Please design the driving gear of a 1:1 right-angle pair in a robot's wrist. It also has to carry a second shaft that runs through its middle. Measure back from the point where the two gear axes cross.

- Mate: 22 teeth, module 4, face 15, straight.
- Own bearing 50 × 80 × 23, from 64 to 87, with a 0.5 shim in front.
- Drive tube: outside 32, ending at 108, key 8 × 5 × 32 centred at 137.
- Inner shaft: 17, on two bearings 17 × 40 × 12, at 50 to 62 and 92 to 104. They take 3.8 and 1.7 kN.
- Behind the bearing, the housing bore is 72.

Peak torque is 76 N m at up to 1,300 rpm, in grease. The pair needs 0.08 mm of backlash. 150 a year.

Gear, bearing journal and housing for the inner shaft all have to run true to each other, so they are one piece. It is turned from 16MnCr5 bar; the teeth are milled and the keyway broached. After case hardening, the bore and the bearing seats are ground.

Behind the teeth a 60 mm shoulder ends at 63.5. The shim fills the last half millimetre and sets the mesh. The 50 mm seat follows, and then a 49 mm hub, so the bearing slides over it freely.

A 40 mm bore runs from the toothed end to 104 and takes both inner bearings, whose centres lie 42 apart. It leaves 5 mm of wall under the main bearing. Behind it the bore steps down to 32 for the drive tube, up to 158, which covers the whole key. An M6 set screw at 144, opposite the key, holds the tube.

At mid-face the teeth take 76 / 0.0387 = 2.0 kN.

The model, in build123d:

```python
"""J5 drive bevel."""

import math
from typing import NamedTuple
from build123d import *

SLIP_PLAY = 0.05
BEARING_GRIP = 0.012


def polar(radius, angle):
    return radius * math.cos(math.radians(angle)), radius * math.sin(math.radians(angle))


def evenly(count, first=0):
    return [first + 360 * k / count for k in range(count)]


PITCH = {3: 0.5, 4: 0.7, 5: 0.8, 6: 1, 8: 1.25, 10: 1.5, 12: 1.75, 16: 2}
TAP_DRILL = {3: 2.5, 4: 3.3, 5: 4.2, 6: 5, 8: 6.8, 10: 8.5, 12: 10.2, 16: 14}
DRILL_POINT = 0.3  # height of a 118 degree point, in diameters


def half_section(points):
    return Face(Wire.make_polygon([(r, 0, z) for r, z in points]))


def revolved(points):
    return Solid.revolve(half_section(points), 360, Axis.Z)


class Bore(NamedTuple):
    """Drilled holes. Each place lies at a mouth and looks out of it."""
    places: list
    d: float
    depth: float
    blind: bool = False
    tap: int = 0
    tap_depth: float = 0
    reamed: bool = False
    fine: float = 0  # the thread's pitch, where it is not the coarse one

    @property
    def drill(self):
        return self.d - (0.2 if self.d < 13 else 0.5) * self.reamed

    def cutters(self):
        side = [((self.tap or self.d) / 2, 0), ((self.tap or self.d) / 2, -self.depth)]
        if self.tap and self.blind:
            side = [side[0], (self.tap / 2, -self.tap_depth), (self.d / 2, -self.tap_depth), (self.d / 2, -self.depth)]
        elif self.reamed and self.blind:
            side += [(self.drill / 2, -self.depth)]
        hole = revolved([(0, 0), *side, (0, -self.depth - DRILL_POINT * self.drill * self.blind)])
        return [place * hole for place in self.places]


def tapped(places, size, depth, blind=False):
    return Bore(places, TAP_DRILL[size], depth + 2 * PITCH[size] * blind, blind, size, depth)


def cutters(features):
    return [solid for feature in features for solid in feature.cutters()]


def profile(outside, inside=(), edge=0.5):
    """Half section of a turned piece. Each side is its first z and then (diameter, up to z) rows; outer corners are chamfered."""
    def side(z, *rows):
        points = []
        for d, end in rows:
            points += [(d / 2, z), (d / 2, end)]
            z = end
        return points
    outer = side(*outside)
    corners = outer + (side(*inside) if inside else [(0, outer[0][1]), (0, outer[-1][1])])[::-1]
    points = []
    for before, here, after in zip(corners[-1:] + corners, corners, corners[1:] + corners[:1]):
        a, b = Vector(here) - Vector(before), Vector(after) - Vector(here)
        if here[0] and a.cross(b).Z > 0 and min(a.length, b.length) > 1.6 + edge:
            points += [tuple(Vector(here) - a.normalized() * edge)[:2], tuple(Vector(here) + b.normalized() * edge)[:2]]
        else:
            points.append(here)
    return points


def slot(x0, x1, radius):
    ends = [Edge.make_three_point_arc((x, -way * radius), (x + way * radius, 0), (x, way * radius)) for x, way in ((x0, -1), (x1, 1))]
    return Face(Wire([ends[0], Edge.make_line(ends[0] @ 1, ends[1] @ 0), ends[1], Edge.make_line(ends[1] @ 1, ends[0] @ 0)]))


class Key(NamedTuple):
    """DIN 6885 parallel key, on the +x side of its shaft."""
    width: float
    height: float
    length: float
    sunk: float

    def top(self, shaft):
        return shaft / 2 - self.sunk + self.height

    def way(self, shaft, z0, z1):
        return Solid.make_box(self.top(shaft) + 0.2, self.width, z1 - z0, Plane((0, -self.width / 2, z0)))

    def place(self, shaft, z):
        return Location(Plane((shaft / 2 - self.sunk, 0, z), (0, 0, 1), (1, 0, 0)))

    def solid(self):
        half = (self.length - self.width) / 2
        return Solid.extrude(slot(-half, half, self.width / 2), (0, 0, self.height))


TUBE_KEY = Key(8, 5, 32, 2.8)
PRESSURE_ANGLE = 20
BEVEL_BACKLASH = 0.04
SHIM = 0.5  # DIN 988, behind each bevel gear; its thickness is picked to set that gear's cone distance and backlash


def tooth_half_angle(module, teeth, radius, backlash):
    involute = lambda angle: math.tan(angle) - angle
    pitch_r = module * teeth / 2
    base_r = pitch_r * math.cos(math.radians(PRESSURE_ANGLE))
    return (math.pi * module / 2 - backlash) / (2 * pitch_r) + involute(math.radians(PRESSURE_ANGLE)) - involute(math.acos(min(base_r / radius, 1)))


class Mitre(NamedTuple):
    module: float
    teeth: int
    face: float

    @property
    def cone(self):
        return self.module * self.teeth / math.sqrt(2)

    @property
    def toe(self):
        return 1 - self.face / self.cone

    def on_back_cone(self, height, size=1):
        return (self.cone + height) * size / math.sqrt(2), (self.cone - height) * size / math.sqrt(2)

    def rim(self):
        """Half section of the toothed rim: toe root, toe tip, heel tip, heel root."""
        tip, root = self.module, -1.7 * self.module
        return [self.on_back_cone(root, self.toe), self.on_back_cone(tip, self.toe), self.on_back_cone(tip), self.on_back_cone(root)]

    def gap_edges(self):
        """Flank, full-round root and flank of the gap on +x, in the plane that touches the back cone."""
        virtual, normal = self.teeth * math.sqrt(2), Vector(1, 0, 1).normalized()
        half = lambda h: math.pi / virtual - tooth_half_angle(self.module, virtual, self.cone + h, BEVEL_BACKLASH)

        def point(height, way):
            r, z = self.on_back_cone(height)
            ray = Vector(*polar(r, math.degrees(way * half(height) * math.sqrt(2))), z)
            return ray * (self.cone / ray.dot(normal))
        heights = [self.module * k for k in (-0.8, -0.4, 0, 0.4, 0.8, 1.2)]
        flanks = [Edge.make_spline([point(h, way) for h in heights]) for way in (1, -1)]
        bottom = point(heights[0] - half(heights[0]) * (self.cone + heights[0]) * 0.9, 0)
        return flanks[0], Edge.make_three_point_arc(flanks[0] @ 0, bottom, flanks[1] @ 0), flanks[1]

    def gaps(self):
        left, root, right = self.gap_edges()
        over = Vector(1, 0, -1) * self.module
        mouth = Wire.make_polygon([left @ 1, left @ 1 + over, right @ 1 + over, right @ 1], close=False)
        wire = Wire([left, root, right, *mouth.edges()])
        gap = Solid.make_loft([wire.transform_geometry(Matrix([[k, 0, 0, 0], [0, k, 0, 0], [0, 0, k, 0], [0, 0, 0, 1]])) for k in (self.toe - 0.08, 1.06)], ruled=True)
        return [Rot(0, 0, angle) * gap for angle in evenly(self.teeth, 180 / self.teeth)]


class Hub(NamedTuple):
    """A keyed bore from z0 to z1, with a set screw opposite the key."""
    bore: float
    outer: float
    key: Key
    z0: float
    z1: float
    screw: int
    screw_z: float
    screw_length: int
    play: float = SLIP_PLAY

    def thread(self):
        mouth = Location(Plane((-self.outer / 2, 0, self.screw_z), (0, 0, 1), (-1, 0, 0)))
        return tapped([mouth], self.screw, (self.outer - self.bore) / 2 + 2)

    def cutters(self):
        return [self.key.way(self.bore, self.z0, self.z1), *self.thread().cutters()]

    def screw_place(self):
        top = -(self.bore - self.play) / 2 - self.screw_length
        return Location(Plane((top, 0, self.screw_z), (0, 0, 1), (-1, 0, 0)))


def turned(section, *features, teeth=None):
    with BuildPart() as part:
        revolve(half_section(section), Axis.Z)
        if features:
            add(cutters(features), mode=Mode.SUBTRACT)
        if teeth:
            add(teeth.gaps(), mode=Mode.SUBTRACT)
    return part.part


J5_TUBE = (32, 24)
WRIST_SHAFT_D = 17
LARGE_MITRE = Mitre(4, 22, 15)
SMALL_BEARING = (17, 40, 12)
NECK_BEARING = (50, 80, 23)
MITRE_SHOULDER = 50
NECK_BEARING_Z = 64
PAIR_SPACER = (WRIST_SHAFT_D + 0.1, 24, 30)  # bore, outside, length
PAIR_REAR_Z = MITRE_SHOULDER + SMALL_BEARING[2] + PAIR_SPACER[2]
PAIR_END = PAIR_REAR_Z + SMALL_BEARING[2]
J5_DRIVE_HUB = Hub(J5_TUBE[0], NECK_BEARING[0] - 1, TUBE_KEY, PAIR_END, 158, 6, 144, 8)


def mitre_section(mitre, outside, inside):
    toe_root, toe_tip, heel_tip, heel_root = mitre.rim()
    hub = profile((heel_root[1], *outside), (toe_root[1], *inside))
    first = max(k for k, p in enumerate(hub) if p[1] <= heel_root[1] + 0.51 and p[0] >= outside[0][0] / 2 - 0.01)
    return [toe_root, toe_tip, heel_tip, heel_root, (outside[0][0] / 2, heel_root[1]),
            *(p for p in hub[first + 1:] if p[1] > toe_root[1] + 0.51), (inside[0][0] / 2, toe_root[1])]


J5_DRIVE_SECTION = mitre_section(LARGE_MITRE, [(60, NECK_BEARING_Z - SHIM), (NECK_BEARING[0] + BEARING_GRIP, NECK_BEARING_Z + NECK_BEARING[2]), (J5_DRIVE_HUB.outer, J5_DRIVE_HUB.z1)],
                                 [(SMALL_BEARING[1] - BEARING_GRIP, PAIR_END), (J5_DRIVE_HUB.bore, J5_DRIVE_HUB.z1)])

result = turned(J5_DRIVE_SECTION, J5_DRIVE_HUB, teeth=LARGE_MITRE)
```
